Needed: a catch for the battery door of a toy's hand case, opened by an adult's thumb without tools. The door forms the bottom of the case and is hinged on the far side.

Measure heights from the seam between case and door, and depths outward from the case's side wall.
- The wall is upright to 4.5 mm above the seam, then leans inward by 35.6° from the vertical.
- The slope has a 2.1 mm hole for the catch, 3 mm up from its foot. It ends 5.2 mm up from its foot, at the edge of a groove for the fingers that hold the case.
- The door's rim stands 0.74 mm out from the wall and reaches 1.8 mm above the seam.
- Under the rim is a ledge facing down, 0.32 mm below the seam. It runs from 0.76 mm inside the wall line to 0.44 mm outside, with its outer edge rounded by 0.4.

The door must stay shut with 20 N pulling it down at the catch, even when shaken. It should click shut by itself. 50,000 a year.

The catch has to flex at every opening yet hold when the door is pulled down, so I let the load draw it in. It is one strip of spring steel, 0.2 mm thick and 18 mm wide, formed in a progressive die.

From a 2 mm rivet in the hole it follows the slope, hangs down 0.1 mm clear of the rim, then flares out at 35° for 4 mm. There it curls back up as a barb, 13 mm wide and leaning inward by 15°, whose end stands just under the ledge. A falling door pushes the barb toward the door's wall. The curl is a smooth grip for the thumb.

The curl's outermost point lies about 3.8 mm from the barb's end. Under 20 N it bends with 76 N mm, and 13 x 0.2²/6 = 0.087 mm³ makes that 880 MPa: high, but within hardened spring strip. I expect about 14 N at the thumb, to be tested.

The strip ends 5 mm up the slope, 2 mm above the hole's middle, which leaves 0.95 mm of steel above the hole. At 7 mm it would jut 1.8 mm over the finger groove, where its 0.2 mm edge can cut the hand.

The rivet's head, 5.3 mm across, would still reach about 0.5 mm over the groove. I ask its designer for a 4 mm head, which ends level with the strip. That frees 0.65 mm more of the strip to bend below the rivet, so the thumb may need less than 14 N.

CAD program (CadQuery, mm):

```python
"""Clasp. Spring strip, drawn from its rivet: down the flank, past the lip, out as a thumb tab, and curled back up as a barb.
The barb's end stands under the door's ledge, so the cells' weight only draws it further in. It must bear 20 N, and the thumb should free it with about 14.
The origin is the middle of the rivet hole, on the face of the case's slope, which lies flat here: +Y runs up the slope and +Z outward.
Heights of case and door count from the door's underside, 18.5 below the seam, and depths from the case's middle, 21.1 inside the wall's face."""

import math
import cadquery as cq

TIN = 0.3
LIGHT = 0.46
CASE_Y = 21.1
CASE_SEAM = 18.5
FLANK_LOW, FLANK_TOP = 23, (11.5, 36.4)
FLANK_ANGLE = math.degrees(math.atan2(CASE_Y - FLANK_TOP[0], FLANK_TOP[1] - FLANK_LOW))
DOOR_IN = TIN + LIGHT
DOOR_STEP = 1.2
LEDGE_Z = CASE_SEAM - TIN - 0.02
CLASP = 0.2
CLASP_WIDE = 18
CLASP_UP = 5  # the slope ends 5.2 up, at the finger groove
CLASP_R = 1
CLASP_RIVET_UP = 3
CLASP_KNEE, CLASP_FLARE, CLASP_TAB = 18, 35, 4
BARB_WIDE, BARB_LEAN, BARB_FLAT = 13, 15, 0.3
RIVET_HOLE = 2.1


def ahead(stop, straight):
    y, z, angle = stop
    return y - straight * math.cos(angle), z + straight * math.sin(angle), angle


def bend(stop, turn):
    """The stop after a bend, outward if turn is positive. CLASP_R is the radius inside the bend."""
    y, z, angle = stop
    reach = CLASP_R + CLASP if turn > 0 else -CLASP_R
    end = angle + turn
    return y + reach * (math.sin(angle) - math.sin(end)), z + reach * (math.cos(angle) - math.cos(end)), end


def course(start, straight, *runs):
    """Stops (y, z, angle) along the strip's inner face: a straight, then bends, each with its middle, end and next straight."""
    stops = [start, ahead(start, straight)]
    for turn, straight in runs:
        middle, end = bend(stops[-1], turn / 2), bend(stops[-1], turn)
        stops += [middle, end, ahead(end, straight)]
    return stops


def strip(stops, half_width):
    inner = [(y, z) for y, z, _ in stops]
    outer = [(y + CLASP * math.sin(angle), z + CLASP * math.cos(angle)) for y, z, angle in stops]
    profile = cq.Workplane("YZ").moveTo(*outer[0])
    for face in (inner, outer[::-1]):
        profile = profile.lineTo(*face[0]).lineTo(*face[1])
        for i in range(2, len(face), 3):
            profile = profile.threePointArc(face[i], face[i + 1]).lineTo(*face[i + 2])
    return profile.close().extrude(half_width, both=True)


DOOR_Y = CASE_Y - DOOR_IN

lip, half, barb, curl = DOOR_Y + DOOR_STEP + TIN + 0.1, CLASP_WIDE / 2, BARB_WIDE / 2, 180 + CLASP_FLARE - BARB_LEAN
flank, flare, lean = (math.radians(angle) for angle in (FLANK_ANGLE, CLASP_FLARE, BARB_LEAN))
corner, lead = CLASP_RIVET_UP + (lip - CASE_Y) / math.sin(flank), CLASP_R * math.tan(flank / 2)
drop = FLANK_LOW - (lip - CASE_Y) / math.tan(flank) - lead - CLASP_KNEE
eye = CLASP_KNEE - (2 * CLASP_R + CLASP) * math.sin(flare) - CLASP_TAB * math.cos(flare) - BARB_FLAT * math.sin((flare + lean) / 2)
rise = (LEDGE_Z - 0.03 - eye + CLASP_R * math.sin(lean)) / math.cos(lean)

# the strip narrows 0.3 before the barb's first bend
top = CLASP_UP - CLASP_RIVET_UP
spring_stops = course((top, 0, 0), top + corner - lead, (-flank, drop), (flare, CLASP_TAB - 0.3))
half_curl = math.radians(curl / 2)
barb_stops = course(spring_stops[-1], 0.3, (-half_curl, BARB_FLAT), (-half_curl, rise))

spring = (
    strip(spring_stops, half)
    .faces(">Y").edges("not |X").fillet(1)
    .faces("<Y").edges("not |X").fillet(2.4)
    .cut(cq.Workplane("XY").circle(RIVET_HOLE / 2).extrude(CLASP))
)
hook = strip(barb_stops, barb).faces(">Y").edges("not |X").fillet(0.5)

result = spring.union(hook)
```
